An electric motor has to be fixed to the plastic nose of a drone's motor housing.

- The nose's face is the datum and is 54 mm across. Behind it is a bore of 48.3 mm, 18 mm deep.
- Four M3 screws enter that bore radially, 9 mm behind the face, at 45° to the vertical.
- The motor has four M4 threads, 7 mm deep, on a 30 mm circle, also at 45°. A 9 mm shaft collar stands 2 mm behind its base. Its 7 mm lead goes aft 16 mm below the axis.
- Thrust is 65 N forward and torque up to 2.1 N·m; the motor's base gets hot.
- Salt spray, frequent rinsing.
- 40 a year.

Heat and threads rule out plastic here. The mount is turned from 6061-T6 bar and anodised black against salt.

It is a cup with a 4 mm flange, which closes the nose flush at 54 mm. Its spigot, 48 mm in diameter and 16 mm long, centres it in the bore. The inside is bored to 42 mm. That saves weight and lets the four M4 screws go in from behind, with 6 mm of thread in the motor.

The 3 mm wall is tapped for the four radial M3 screws. At 24 mm radius, 2.1 N·m makes 88 N, or 22 N a screw. The thrust of 65 N pulls the mount out of the nose with another 16 N a screw, at right angles to the first, so each carries 27 N across its shank. That is little for an M3.

A 10 mm hole in the middle clears the shaft's collar, and an 8 mm hole passes the lead. Spigot, shoulder and bore are turned in one chucking, so they run true to each other; the motor's face follows in a second, and the holes are drilled in a jig.

CAD program (CadQuery, mm):

```python
"""Motor mount. The nose's face is at z = 0; z points forward and y up."""

import cadquery as cq

MOUNT_D = 54
MOUNT_FLANGE = 4
MOUNT_SPIGOT = (48, 16)
MOUNT_BORE = 42
MOUNT_SCREW_AT, MOTOR_PCD, MOTOR_LEAD = 9, 30, 16  # four M4 on 30 mm, the pattern of 41-size outrunners
CLEAR = {2: 2.4, 2.2: 2.6, 2.9: 3.3, 3: 3.4, 4: 4.5, 5: 5.5, 6: 6.6}


def turned(*profile):
    """A solid of revolution about z through points (radius, z)."""
    return cq.Workplane("XZ").polyline(profile).close().revolve(360, (0, 0), (0, 1))


spigot_d, spigot_l = MOUNT_SPIGOT
mount = turned(
    (5, MOUNT_FLANGE),
    (MOUNT_D / 2 - 0.5, MOUNT_FLANGE),
    (MOUNT_D / 2, MOUNT_FLANGE - 0.5),
    (MOUNT_D / 2, 0),
    (spigot_d / 2, 0),
    (spigot_d / 2, 0.5 - spigot_l),
    (spigot_d / 2 - 0.5, -spigot_l),
    (MOUNT_BORE / 2, -spigot_l),
    (MOUNT_BORE / 2, 0),
    (5, 0),
)
mount = (
    mount.faces(">Z").workplane(origin=(0, 0, MOUNT_FLANGE))
    .polarArray(MOTOR_PCD / 2, 45, 360, 4)
    .hole(CLEAR[4])
    .pushPoints([(0, -MOTOR_LEAD)])
    .hole(8)
)

# M3, each drill passing through both walls of the spigot
drill = cq.Workplane("YZ", origin=(0, 0, -MOUNT_SCREW_AT)).circle(1.5).extrude(spigot_d, both=True)
for angle in (45, 135):
    mount = mount.cut(drill.rotate((0, 0, 0), (0, 0, 1), angle))

result = mount
```
